- Stationary ring in a robot's joint drive: it holds the output bearing and closes the gear room.
- Datum: the robot link's face, z = 0, with the drive below it.
- Bearing: crossed roller, 80 × 96 × 8 mm. It stands 3 mm above z = 0, in a link recess 3 mm deep and 96.1 in bore. Its outer ring must be clamped.
- Gear ring below: inner face at z = −7.5, register bore 104, outer rim face at z = −6.2. Its 30 rollers, 6 mm thick on a 92 circle, must not escape upward.
- A carrier of 84 mm diameter turns inside.
- Six M4 screws (at 0°, 60° and so on) and two 4 mm dowels (at 90° and 270°) pass through on a 112 circle.
- Load: 160 N m, plus a tilting load at each step that the screws should not feel as fatigue.
- The drive slides into a bore of 120.6.
- 400 a year; greased inside, dry outside.

The tilting load decides this ring. If only the bearing were clamped, each step would work on the screws. So the ring rests on the gear ring with both its foot and its rim, and stops just 0.02 mm short of the link. The link then pulls down on an almost closed stack. Each ring is faced to suit its own bearing, gear ring and link, within 0.01 mm.

It is turned from 7075-T6 tube, because every working face is round, and then drilled. The bearing's seat is 95.985 mm in bore, a light press. A lip 2.5 mm thick with a bore of 92 supports the bearing's outer ring. The same lip covers the outer half of each roller and leaves 4 mm round the carrier. A 103.95 mm pilot centres the ring in the 104 register.

The dowels take the torque: 160 / 0.112 = 1.4 kN each. Their holes are 3.985 mm for a press fit, while the screws have 4.5 mm clearance.

The model, in build123d:

```python
"""Large bearing seat."""

import math
from dataclasses import dataclass
from build123d import *

CLEARANCE_HOLE = {2.5: 2.9, 3: 3.4, 4: 4.5, 5: 5.5, 6: 6.6, 8: 9}  # ISO 273, medium
PLAY = 0.05  # comes off a pilot
LEAD_IN = 0.4
SEAT_TIGHT = 0.015  # comes off the bore for a bearing, a bush or a dowel; twice for a dowel that nothing else holds
RELIEF = 0.2  # keeps the second of two faces from bearing; a matched seat's rim is lowered by it, and so does bear on the gear ring


@dataclass(frozen=True)
class Actuator:
    """A cycloidal actuator along z. Its case seats on z = 0, its output looks up, its motor lies below."""

    name: str
    case: float  # outside diameter
    count: int  # screws in the case's circle and in the output's
    case_circle: float
    case_screw: tuple  # thread, length; class 12.9
    case_dowel: tuple  # diameter, length
    out_circle: float
    out_screw: float
    stator: tuple  # bore, outside, stack
    winding: float  # how far the end turns stand out
    main_bearing: tuple  # bore, outside, width
    cam_bearing: tuple  # its caged rollers run on the eccentric and in the disc
    crank_bearing: tuple
    roller_circle: float
    roller: float
    throw: float  # of the eccentrics
    pin_circle: float
    pin: float  # the carrier's pins
    sleeve: float  # turns on each pin, and rolls in the discs' windows
    boss: tuple  # diameter and top of the carrier's pilot for the flange
    mount: float  # thickness of the link's ring
    board: float  # diameter of the driver
    socket_mouth: float  # from the axis to the mouths of the driver's sockets
    terminal: float  # the stator's three phase pins
    motor: tuple  # rated and peak torque
    peak: float  # at the output; the driver's current limit sets it
    speed: float
    pilot: float = 3  # the main bearing stands so far out of the case, and centres it
    pinch: float = RELIEF  # the case stops so far short of the link
    root: float = 0.4  # radius at the foot of the carrier's lip, under the corner of the main bearing
    cap: float = 9  # height of the rear cap
    bay: float = 16  # half the width of its opening for the plugs
    sealed: bool = True  # the main bearing has seals of its own
    variant: str = ""
    own: tuple = ()  # the pieces in which a variant differs

    def piece(self, name):
        return f"{self.variant if name in self.own else self.name} {name}"

    @property
    def rated(self):
        return math.floor(self.motor[0] * LOBES * EFFICIENCY)

    @property
    def matched(self):
        """Its bearing seat is faced to suit bearing, roller ring and link, within 0.01."""
        return self.pinch < RELIEF

    @property
    def lip(self):
        """The shoulders under the main bearing."""
        return self.pilot - 0.5

    @property
    def carrier_top(self):
        return self.pilot - 1

    @property
    def pin_window(self):
        return self.sleeve + 2 * self.throw + WINDOW_PLAY

    @property
    def out(self):
        """The face of the output flange."""
        return self.mount + RUNNING_GAP

    @property
    def gear_top(self):
        return self.pilot - self.main_bearing[2] - self.lip

    @property
    def gear_foot(self):
        return self.gear_top - 2 * self.cam_bearing[2] - 4 * DISC_GAP

    @property
    def stack_top(self):
        return self.gear_foot - BULKHEAD - 0.5 - self.winding

    @property
    def stack_foot(self):
        return self.stack_top - self.stator[2]

    @property
    def housing_foot(self):
        return self.stack_foot - self.winding - 2.5

    @property
    def back(self):
        return self.housing_foot - self.cap

    @property
    def flange(self):
        """Diameter of the shoulders at the main bearing's inner ring."""
        return self.main_bearing[0] + round((self.main_bearing[1] - self.main_bearing[0]) / 4)

    @property
    def window(self):
        """Bore of the lips at the main bearing's outer ring."""
        return self.main_bearing[1] - 4

    @property
    def ring(self):
        """Outside diameter of the link's ring."""
        return self.case + 5

    @property
    def hub_seat(self):
        return self.crank_bearing[0] - 1

    @property
    def crank_collar(self):
        """Between the eccentrics; it centres the shim."""
        return math.ceil(self.cam_bearing[0] + 2 * self.throw) + 0.8

    @property
    def board_circle(self):
        return self.board - 7

    @property
    def winding_circle(self):
        return (self.stator[0] + self.stator[1]) / 2 - 1

    @property
    def phase_pins(self):
        """Where the winding's three pins enter the driver, as the driver sees them."""
        columns = [14 * k - 3.5 if self.board > 60 else 10 * k - 2.8 for k in (-1, 0, 1)]
        return [(x, math.sqrt(self.winding_circle**2 / 4 - x**2)) for x in columns]

    @property
    def probe_pins(self):
        """The thermistor's two pins."""
        x, y = polar(self.winding_circle / 2, PROBE_ANGLE)
        return [(x, y + way * PROBE_PITCH / 2) for way in (-1, 1)]

    @property
    def terminals(self):
        return (self.phase_pins, self.terminal), (self.probe_pins, PROBE_PIN)


ROLLERS = 30
LOBES = ROLLERS - 1  # the ratio
EFFICIENCY = 0.85  # with the gear room a third full of EP grease, NLGI 1
WINDOW_PLAY = 0.01
BULKHEAD = 3
REGISTER = 1.5
DISC_GAP = 0.5
RUNNING_GAP = 1.5
PROBE_PIN, PROBE_PITCH, PROBE_ANGLE = 0.6, 2.5, 157
LARGE = Actuator(
    "Large", case=120, count=6, case_circle=112, case_screw=(4, 35), case_dowel=(4, 32), out_circle=56, out_screw=6,
    stator=(76, 104, 18), winding=4, main_bearing=(80, 96, 8), cam_bearing=(25, 37, 7), crank_bearing=(17, 35, 10),
    roller_circle=92, roller=6, throw=1, pin_circle=62, pin=10, sleeve=13, boss=(42, 7), mount=8.5,
    board=100, socket_mouth=36, terminal=2, motor=(3.4, 9.4), peak=160, speed=540, pinch=0.02, cap=12, bay=33,
)


def polar(radius, degrees):
    return radius * math.cos(math.radians(degrees)), radius * math.sin(math.radians(degrees))


def bolt_circle(diameter, count, start=0, centre=(0, 0)):
    return [tuple(c + p for c, p in zip(centre, polar(diameter / 2, start + 360 * k / count))) for k in range(count)]


def case_holes(size, centre=(0, 0)):
    return bolt_circle(size.case_circle, size.count, 45 * (size.count == 4), centre)


def case_dowels(size):
    return bolt_circle(size.case_circle, 2, 90)


def turned(*points):
    """Half the section of a round piece, from (diameter, z) or (diameter, z, chamfer) points."""
    corners = [Vector(p[0] / 2, p[1]) for p in points]
    outline = []
    for p, before, corner, after in zip(points, corners[-1:] + corners, corners, corners[1:] + corners):
        outline += [corner + (q - corner).normalized() * p[2] for q in (before, after)] if len(p) > 2 else [corner]
    with BuildSketch(Plane.XZ, mode=Mode.PRIVATE) as section:
        Polygon(*outline, align=None)
    return section.sketch


def discs(plane, diameter, places=((0, 0),), bore=0):
    with BuildSketch(plane, mode=Mode.PRIVATE) as sketch:
        with Locations(*places):
            Circle(diameter / 2)
            if bore:
                Circle(bore / 2, mode=Mode.SUBTRACT)
    return sketch.sketch


def cut(sketch, depth, both=False):
    extrude(sketch, amount=depth, both=both, mode=Mode.SUBTRACT)


def drill(plane, places, diameter, depth):
    cut(discs(plane, diameter, places), depth)


size = LARGE

foot, register, seat = size.gear_top, size.stator[1] - PLAY, size.main_bearing[1] - SEAT_TIGHT
rim = foot + REGISTER - (RELIEF if size.matched else 0)
with BuildPart() as ring:
    revolve(turned(
        (size.window, foot), (register, foot, LEAD_IN), (register, rim), (size.case, rim, LEAD_IN),
        (size.case, -size.pinch, LEAD_IN), (seat, -size.pinch, LEAD_IN), (seat, foot + size.lip), (size.window, foot + size.lip),
    ))
    drill(Plane.XY, case_holes(size), CLEARANCE_HOLE[size.case_screw[0]], foot)
    drill(Plane.XY, case_dowels(size), size.case_dowel[0] - SEAT_TIGHT, foot)

result = ring.part
```
